We need the pin on which a suspension arm of a warehouse robot swings by 3 degrees each way; 900 are needed a year. It passes through a fork 100 mm wide overall, with two 22 mm cheeks and reamed 20 mm eyes, and carries two bushes of 20.05 mm bore, 18 mm long, centred 34 and 66 mm from the fork's outer face; an M6 set screw with a flat tip comes in radially 11 mm from that same face. The arm presses on the pin with up to 3.7 kN and tilts it with 190 N m, the floor is dusty, and a fitter must be able to push the pin in from one side and get it out again years later. At the two side arms he reaches only the head's side: behind the far cheek stands a wall of the frame, 22 mm away. The front pin has such a wall 12 mm behind it and a post of the frame 32 mm before its head, so it goes in and comes out on the bench, with its fork unbolted from the frame.

Tilt and load together put 3.7 / 2 + 190 / 78 = 4.3 kN on one cheek, taken at its middle. The nearer bush centre is 23 mm away, so the pin bends with 99 N m. At 19.98 mm diameter that gives 126 MPa, which C45 bears without hardening.

The pin is turned from bar. The shank is 100 mm long and ends flush with the far cheek. A 25 mm head, 4 mm thick, stops it at the near one. A 1 mm chamfer leads it through the eyes and bushes.

The set screw enters a groove 18 mm in diameter and 6.6 mm wide, 11 mm under the head. It holds the pin endways and keeps it from turning, so the wear stays in the bushes. Any burr that the screw raises lies below the shank's surface, and the pin still slides out. The groove sits at the middle of the cheek, where there is little bending.

The pin must also come out again. At the side arms the wall leaves no room for a drift at the far end, and a plain head, flat on the cheek, would give a puller no hold on a pin that dust or rust has seized. So the head has an M8 hole in the middle of its outer face, tapped 16 mm deep and drilled 20 mm. Once the set screw is backed out, a slide hammer screwed in there draws the pin. The hole leaves 5 mm of steel under the groove and ends 16 mm under the head, 18 mm short of where the pin bends most.

CAD program (build123d, mm):

```python
"""Pivot pin."""

from build123d import *

SEAT_L = 100
SEAT_SCREWS = (39, 21)
PIN_D = 20
PIN_GROOVE = (18, 6.6)  # takes the set screw's tip
PULLER_TAP, PULLER_DRILL = (8, 16), (6.8, 20)  # M8 for a puller: diameters, and depths from the head's outer face


def outline(corners):
    """A polygon from x, y and, where given, the corner's radius."""
    if sum(a[0] * b[1] - a[1] * b[0] for a, b in zip(corners, corners[1:] + corners[:1])) < 0:
        corners = corners[::-1]
    with BuildSketch() as s:
        Polygon(*[c[:2] for c in corners], align=None)
        for x, y, *r in corners:
            if r and r[0]:
                fillet(s.vertices().sort_by_distance((x, y, 0))[0], r[0])
    return s.sketch.face()


def turned(profile):
    """The half section of a round piece, as radius and z."""
    return Plane.XZ * outline(profile)


r, (neck, wide), at = (PIN_D - 0.02) / 2, PIN_GROOVE, SEAT_SCREWS[0] - SEAT_L / 2
(tap, tapped), (drill, drilled) = PULLER_TAP, PULLER_DRILL
with BuildPart() as p:
    revolve(turned([(0, -SEAT_L), (r - 1, -SEAT_L), (r, 1 - SEAT_L), (r, at - wide / 2), (neck / 2, at - wide / 2), (neck / 2, at + wide / 2), (r, at + wide / 2),
                    (r, 0), (12.5, 0), (12.5, 3.5), (12, 4), (tap / 2, 4), (tap / 2, 4 - tapped), (drill / 2, 4 - tapped), (drill / 2, 4 - drilled), (0, 4 - drilled)]), Axis.Z)

result = p.part
```
